- Gathers the light of four LEDs and sends each beam through its own 7 mm picture. All mm; datum: the LED board's front face, z = 0, on a central 5 mm shaft.
- LEDs at 45° to the axes on radius 10.2; pictures in the same directions on radius 12.5 at z = 16.5.
- The board has 5.7 holes at x = −12.5 and 11.5, y = ±20, to locate this part; ST2.9 screws pass through them and clamp the whole stack.
- A light mask stands on this part at z = 8, over the same four screws, on 8 mm feet with 5.3 spigots 0.8 long. Its underside is at z = 13.3, and its ribs between the beams reach down to z = 10.3.
- Warm, sealed housing, near 55 °C.
- 100,000 a year.

Four separate lenses would need four holders, so I mould all four in one clear plate. Polycarbonate takes the warmth close to the LEDs and the steady clamping of the screws.

Each lens is a spherical cap, 11 mm across with a 6 mm radius. Its base lies 8 mm in front of the board, so it catches light up to about 37° off the LED's axis, roughly a third of the output. At that height the line from LED to picture crosses radius 11.3, and that is where the lenses sit. The beams then lean outward as they should.

The plate is 1.6 mm thick and 5.2 over the lenses. The thin plate freezes first and stops the packing, so the lenses will sink somewhat as they cool. They only gather light and form no picture, so shallow sinks are acceptable; the first mouldings must show that they stay shallow and that the lenses are free of voids. Four tubular feet, 6.4 mm long, set the distance and carry the clamping load past the optics. Their 5.3 mm spigots have 0.4 of play in the board, for differences in shrinkage. Matching 5.7 mm sockets on top, 1 mm deep, locate the mask. The uneven screw pattern lets the plate fit only one way.

CAD program (FreeCAD, mm):

```python
"""Condenser."""

import math
import FreeCAD as App
import Part
from FreeCAD import Vector

SCREW_HOLE = 3.3
POSTS = [(x, y) for x in (-12.5, 11.5) for y in (-20, 20)]  # off centre, so that no plate fits the wrong way round
POST_D, SPIGOT_D, SPIGOT_L, SOCKET_D = 8, 5.3, 0.8, 5.7  # the play takes up the plates' unlike shrinkage
SHAFT_HOLE = 7
CONDENSER_CIRCLE = 11.3
CONDENSER_GAP = 6.4
CONDENSER_T = 1.6
CONDENSER_D = 11
CONDENSER_R = 6


def channels(radius):
    """The four beams' places on a circle."""
    angles = [math.radians(a) for a in (45, 135, 225, 315)]
    return [Vector(radius * math.cos(a), radius * math.sin(a), 0) for a in angles]


def condenser_lenses():
    depth = math.sqrt(CONDENSER_R**2 - (CONDENSER_D / 2) ** 2)
    rim_angle = math.degrees(math.asin(depth / CONDENSER_R))
    lens = Part.makeSphere(CONDENSER_R, Vector(0, 0, CONDENSER_T - depth), Vector(0, 0, 1), rim_angle, 90, 360)
    return [lens.translated(place) for place in channels(CONDENSER_CIRCLE)]


def stack_plate(thickness, feet):
    """A plate with its underside on z = 0, which is 6.4 in front of the LED board's face, the brief's datum.
    It stands on four tubular feet, whose spigots nest in the board's holes."""
    low, high = POSTS[0], POSTS[-1]
    length = feet + SPIGOT_L
    posts = [Vector(x, y, 0) for x, y in POSTS]
    foot = Part.makeCone(POST_D / 2 - 0.08, POST_D / 2, feet, Vector(0, 0, -feet))
    spigot = Part.makeCylinder(SPIGOT_D / 2, length, Vector(0, 0, -length))
    bore = Part.makeCone(SCREW_HOLE / 2, SCREW_HOLE / 2 - 0.1, length, Vector(0, 0, -length))
    hole = Part.makeCylinder(SCREW_HOLE / 2 - 0.1, thickness)
    socket_depth = SPIGOT_L + 0.2
    socket = Part.makeCylinder(SOCKET_D / 2, socket_depth, Vector(0, 0, thickness - socket_depth))

    margin = POST_D / 2 + 1
    plate = Part.makeBox(
        high[0] - low[0] + 2 * margin,
        high[1] - low[1] + 2 * margin,
        thickness,
        Vector(low[0] - margin, low[1] - margin, 0),
    )
    corners = [e for e in plate.Edges if e.BoundBox.ZLength > thickness / 2]
    plate = plate.makeFillet(margin, corners)
    plate = plate.multiFuse([foot.translated(p) for p in posts])
    # the feet's roots: the middle one of the radii 3.92, 4 and 5
    roots = [e for e in plate.Edges if isinstance(e.Curve, Part.Circle) and abs(e.Curve.Radius - POST_D / 2) < 1e-4]
    plate = plate.makeFillet(0.4, roots)

    plate = plate.multiFuse([spigot.translated(p) for p in posts])
    for tool in (bore, hole, socket):
        for p in posts:
            plate = plate.cut(tool.translated(p))
    return plate.cut(Part.makeCylinder(SHAFT_HOLE / 2, thickness))


result = stack_plate(CONDENSER_T, CONDENSER_GAP).multiFuse(condenser_lenses()).removeSplitter()
Part.show(result)
```
